Design the screw that sets a carburettor's idle fuel, about 1.5 l/h under 0.65 bar of suction at mid setting. Range: shut to three turns open.

Depths count from the housing's end face:
- thread M5 x 0.5, 6.5 mm deep
- bore 4.5 mm to 7.3 mm, then 4.2 mm onward
- fuel enters from the side between 10.8 and 14.8 mm
- brass jet, mouth at 15.5 mm, bore 2.00 mm, with a 0.2 mm seat at 45 degrees

An O-ring, 2.5 x 1, must keep the fuel in at every setting. A coil spring outside the face, 7 mm across with 0.7 mm wire, is 7.5 mm long at mid setting and holds the adjustment. The fuel screen lets through grit of about 0.1 mm, which must not block the flow. Set with a screwdriver or fingers. 200 a year.

A plain taper would meter through a thin ring that grit can block. Here a 1.97 mm pin guides itself in the jet, and a 60 degree V-notch in its side meters. The notch tapers from 0.45 to 0.15 mm deep over 2.1 mm.

At 1.5 turns it is 0.23 mm deep at the jet's edge, so a 0.15 mm grain passes. Its 0.03 mm² gives 13.4 m/s x 0.7 x 0.03 mm² = 1.0 l/h, and the play round the pin adds roughly 0.5. The notch ends short of the 45 degree cone behind the pin, so the cone can shut it fully.

The O-ring's groove lies 8.25 mm from the point. It stays in the 4.2 mm bore and outside the fuel's entry from shut to three turns open.

The needle is turned from C360 brass bar, point first. The 8 mm head retains the spring and has a 1 mm slot.

The part in build123d (millimetres):

```python
"""Idle needle. Its point is at z = 0, and its head is on top.

The names that end in _X are places along the screw, counted outward from a plane 56 mm inside the housing's end face.
"""

import math
from build123d import *

FUEL_END_X = 56
NEEDLE_D = 5
NEEDLE_PITCH = 0.5
JET_X = 40.5
JET_BORE = 2
JET_FREE = 4
JET_CONE = 0.2
NEEDLE_GLAND = (4.2, FUEL_END_X - JET_X + JET_FREE)
SEAL_SECTION, SEAL_GROOVE_W = 0.825, 1.4  # a cord of 1 is squeezed by 17 %
NEEDLE_PIN_D, NEEDLE_PIN_L, NEEDLE_WAIST_D = JET_BORE - 0.03, 2.3, 2.8
NEEDLE_NOTCH_ANGLE, NEEDLE_NOTCH_L, NEEDLE_NOTCH_DEPTHS = 60, 2.1, (0.45, 0.15)  # at the point, at its inner end
NEEDLE_LAND_D, NEEDLE_LAND_AT, NEEDLE_SEAL_AT = 4.05, 6.5, 8.25  # the last two from the point
NEEDLE_TURNS_OPEN = 1.5  # the mid setting, which passes about 1.5 litres an hour at idle
NEEDLE_X = JET_X - JET_CONE - (JET_BORE - NEEDLE_PIN_D) / 2 - NEEDLE_PIN_L + NEEDLE_TURNS_OPEN * NEEDLE_PITCH  # its point
NEEDLE_STEM_L, NEEDLE_THREAD_L, NEEDLE_SHANK_D, NEEDLE_HEAD_D, NEEDLE_HEAD_L, NEEDLE_SLOT = 12.25, 7.5, 4.3, 8, 4, (1, 1.5)
SPRING_FITTED = 7.5
NEEDLE_NECK = FUEL_END_X + SPRING_FITTED - NEEDLE_X  # point to the underside of the head
UP = (Align.CENTER, Align.CENTER, Align.MIN)


def groove(z, width, d):
    """Cuts a groove round the turned piece being built, from z upward."""
    revolve(half_section([(d / 2, z), (d, z), (d, z + width), (d / 2, z + width)]), Axis.Z, mode=Mode.SUBTRACT)


def half_section(points):
    """A turned piece's half section, from (radius, z) corners."""
    with BuildSketch(Plane.XZ, mode=Mode.PRIVATE) as section:
        with BuildLine():
            Polyline(points, close=True)
        make_face()
    return section.sketch


NEEDLE_PROFILE = [  # (radius, distance from the point)
    (NEEDLE_PIN_D / 2, 0), (NEEDLE_PIN_D / 2, NEEDLE_PIN_L), (NEEDLE_WAIST_D / 2, NEEDLE_PIN_L + (NEEDLE_WAIST_D - NEEDLE_PIN_D) / 2),
    (NEEDLE_WAIST_D / 2, NEEDLE_LAND_AT - (NEEDLE_LAND_D - NEEDLE_WAIST_D)), (NEEDLE_LAND_D / 2, NEEDLE_LAND_AT), (NEEDLE_LAND_D / 2, NEEDLE_STEM_L),
    (NEEDLE_D / 2, NEEDLE_STEM_L + (NEEDLE_D - NEEDLE_LAND_D) / 2), (NEEDLE_D / 2, NEEDLE_STEM_L + NEEDLE_THREAD_L), (NEEDLE_SHANK_D / 2, NEEDLE_STEM_L + NEEDLE_THREAD_L),
    (NEEDLE_SHANK_D / 2, NEEDLE_NECK), (NEEDLE_HEAD_D / 2, NEEDLE_NECK), (NEEDLE_HEAD_D / 2, NEEDLE_NECK + NEEDLE_HEAD_L),
]
NEEDLE_GROOVE = (NEEDLE_SEAL_AT - SEAL_GROOVE_W / 2, SEAL_GROOVE_W, NEEDLE_GLAND[0] - 2 * SEAL_SECTION)
NEEDLE_NOTCH = [(NEEDLE_PIN_D / 2 - depth, z) for depth, z in zip(NEEDLE_NOTCH_DEPTHS, (0, NEEDLE_NOTCH_L))]  # (x, z) at the ends of its root

top = NEEDLE_NECK + NEEDLE_HEAD_L
with BuildPart() as needle:
    revolve(half_section([(0, 0), *NEEDLE_PROFILE, (0, top)]), Axis.Z)
    groove(*NEEDLE_GROOVE)
    flank = math.tan(math.radians(NEEDLE_NOTCH_ANGLE / 2))
    for x, z in NEEDLE_NOTCH:
        with BuildSketch(Plane.XY.offset(z)):
            Polygon((x, 0), (x + 1, -flank), (x + 1, flank), align=None)
    loft(ruled=True, mode=Mode.SUBTRACT)
    with Locations((0, 0, top - NEEDLE_SLOT[1])):
        Box(2 * NEEDLE_HEAD_D, *NEEDLE_SLOT, align=UP, mode=Mode.SUBTRACT)

result = needle.part
```
